- Closes the connection box behind a robot's elbow, blocks the slot in the tail of the arm's cover, and props the rear of a plate that carries the cable conduit.
- Datum: elbow axis, arm's rim at z = 0, +x to the rear.
- Box: 84 mm wide at the rim, ends at x = 87, M4 threads at (68, ±36).
- Cover: round tail of R53. Its slot is 39 mm wide at the rim and 36 mm at the roof. The tail's inner flat leans from x = 49 at the rim to about 42 near z = 135.
- Conduit plate: underside at z = 140.5, M4 countersunk screw from above at (26, 0). Below it are a nut of 18.5 mm radius on the axis and two lips from x = 4 to 26, beyond y = ±16.5.
- It must come off rearward with the harness in place, and the cover must lift off past it.
- 300 a year.

Three jobs in one line suggest one strip: flat over the box, up behind the slot, then forward under the plate. It is laser cut from 4 mm 5052 and bent to a Z with 5 mm inside radii.

The flat part follows the cover's tail at 53.5 mm radius, 0.5 mm clear. Where the strip passes through the slot it narrows to 38 mm. Behind the slot it widens to 52 mm at the foot and 46.5 mm at the head, so it overlaps both edges by 5 mm or more. Its rear face is at x = 42, just inside the leaning flat, and the cover can rise past it.

The top tab stops at x = 19.5, 1 mm short of the nut. It is 28 mm wide there, to pass between the two lips. A clinch nut in its 5.4 mm hole takes the plate's screw, and countersunk holes keep the box end flush.

CAD program (FreeCAD, mm):

```python
"""Box lid. It comes off while the harness stays. Its spine laps behind the slot down the cover's tail, and props the conduit plate."""

import FreeCAD as App
import Part
from FreeCAD import Vector

CLEAR = {3: 3.4, 4: 4.5, 5: 5.5, 6: 6.6, 8: 9}
SINK = {3: 6.8, 4: 9}  # countersinks for ISO 10642
CLINCH_HOLE = {4: 5.4, 5: 6.4}
SUPPORT_T = 4
SUPPORT_BEND = 5
SUPPORT_SUNK = 3.5
LID_PLAY = 0.5
SPINE_X = 42
SPINE_NECK = 38
SPINE_W = (52, 46.5)
SPINE_KNEE, SPINE_END, SPINE_TAB_X, SPINE_TAB_W, SPINE_NUT_AT = 75, 27, 19.5, 28, (26, 0)  # it narrows to its neck over 75 degrees of its lower bend; its tab reaches under the conduit plate
TAIL_R = 53
BOX_W, BOX_X = 83, 87
BOX_POSTS = [(68, -36), (68, 36)]
COVER_H = 148
SUPPORT_TOP = COVER_H - SUPPORT_SUNK


def countersink(m, face, at):
    """The tools that cut countersunk holes from the face down through the plate."""
    r, sink_r = CLEAR[m] / 2, SINK[m] / 2
    tools = []
    for x, y in at:
        tools.append(Part.makeCylinder(r, face + 1, Vector(x, y, -1)))
        tools.append(Part.makeCone(r, sink_r, sink_r - r, Vector(x, y, face - sink_r + r)))
    return tools


def bent_strip(corners, thickness, start, end, radius=None):
    """A strip that lies to the left of corners in an upright plane, and reaches from start to end across it. Its bends are one thickness inside, or radius."""
    radius = radius or thickness
    corners = [Vector(x, start, z) for x, z in corners]
    ways = [(b - a).normalize() for a, b in zip(corners, corners[1:])]
    lefts = [Vector(-way.z, 0, way.x) * thickness for way in ways]
    back = [c + step for c, step in zip(corners, [lefts[0], *[a + b for a, b in zip(lefts, lefts[1:])], lefts[-1]])]
    section = Part.Face(Part.makePolygon(corners + back[::-1] + corners[:1]))
    strip = section.extrude(Vector(0, end - start, 0))
    middle = Vector(0, (end - start) / 2, 0)
    for before, after, *pair in zip(ways, ways[1:], corners[1:], back[1:]):
        turns_left = before.x * after.z - before.z * after.x > 0
        for corner, size in zip(pair if turns_left else pair[::-1], (radius + thickness, radius)):
            edges = [e for e in strip.Edges if e.CenterOfMass.distanceToPoint(corner + middle) < 0.01]
            strip = strip.makeFillet(size, edges)
    return strip


SUPPORT_H = SUPPORT_TOP - SUPPORT_T
SPINE_FOOT, SPINE_HEAD = SUPPORT_T + SUPPORT_BEND, SUPPORT_H - SUPPORT_T - SUPPORT_BEND


def box_lid_plate():
    plate = Part.makeBox(BOX_X, BOX_W + 1, SUPPORT_T, Vector(0, -(BOX_W + 1) / 2, 0))
    return plate.cut(Part.makeCylinder(TAIL_R + LID_PLAY, SUPPORT_T + 2, Vector(0, 0, -1)))


def knee_relief(share):
    """A section of what is cut from one side of the spine, that share of the way from its foot to its neck."""
    bend = App.Placement(Vector(SPINE_X + SUPPORT_BEND, 0, SPINE_FOOT), App.Rotation(Vector(0, 1, 0), -share * SPINE_KNEE))
    x = -SUPPORT_BEND - SUPPORT_T / 2
    y = (SPINE_W[0] + share * (SPINE_NECK - SPINE_W[0])) / 2
    x0, x1, y1 = x - SUPPORT_T, x + SUPPORT_T, y + SPINE_NECK
    points = [bend.multVec(Vector(px, py, 0)) for px, py in [(x0, y), (x1, y), (x1, y1), (x0, y1)]]
    return Part.makePolygon(points + points[:1])


foot, head = SPINE_W[0] / 2, SPINE_W[1] / 2
half = [(foot, 0), (foot, SPINE_FOOT), (head, SPINE_HEAD), (head, SUPPORT_H)]

relief = Part.makeLoft([knee_relief(k / 4) for k in range(5)], True, False)
relief = relief.fuse(Part.Face(knee_relief(1)).extrude(Vector(BOX_X, 0, 0)))

lid = bent_strip([(BOX_X, SUPPORT_T), (SPINE_X, SUPPORT_T), (SPINE_X, SUPPORT_H), (SPINE_TAB_X, SUPPORT_H)], SUPPORT_T, -foot, foot, SUPPORT_BEND)
outline = [Vector(0, y, z) for y, z in half + [(-y, z) for y, z in half[::-1]]]
lid = lid.common(Part.Face(Part.makePolygon(outline + outline[:1])).extrude(Vector(BOX_X, 0, 0)))
lid = lid.cut([relief, relief.mirror(Vector(0, 0, 0), Vector(0, 1, 0))])
lid = lid.cut([
    Part.makeBox(2 * SPINE_END, SPINE_TAB_W, SUPPORT_H - SPINE_HEAD, Vector(-SPINE_END, side * SPINE_TAB_W - SPINE_TAB_W / 2, SPINE_HEAD))
    for side in (-1, 1)
])
lid = lid.fuse(box_lid_plate()).removeSplitter()
lid = lid.cut(countersink(4, SUPPORT_T, BOX_POSTS))
lid = lid.cut(Part.makeCylinder(CLINCH_HOLE[4] / 2, SUPPORT_T + 2, Vector(*SPINE_NUT_AT, SUPPORT_H - SUPPORT_T - 1)))

result = lid.removeSplitter()
Part.show(result)
```
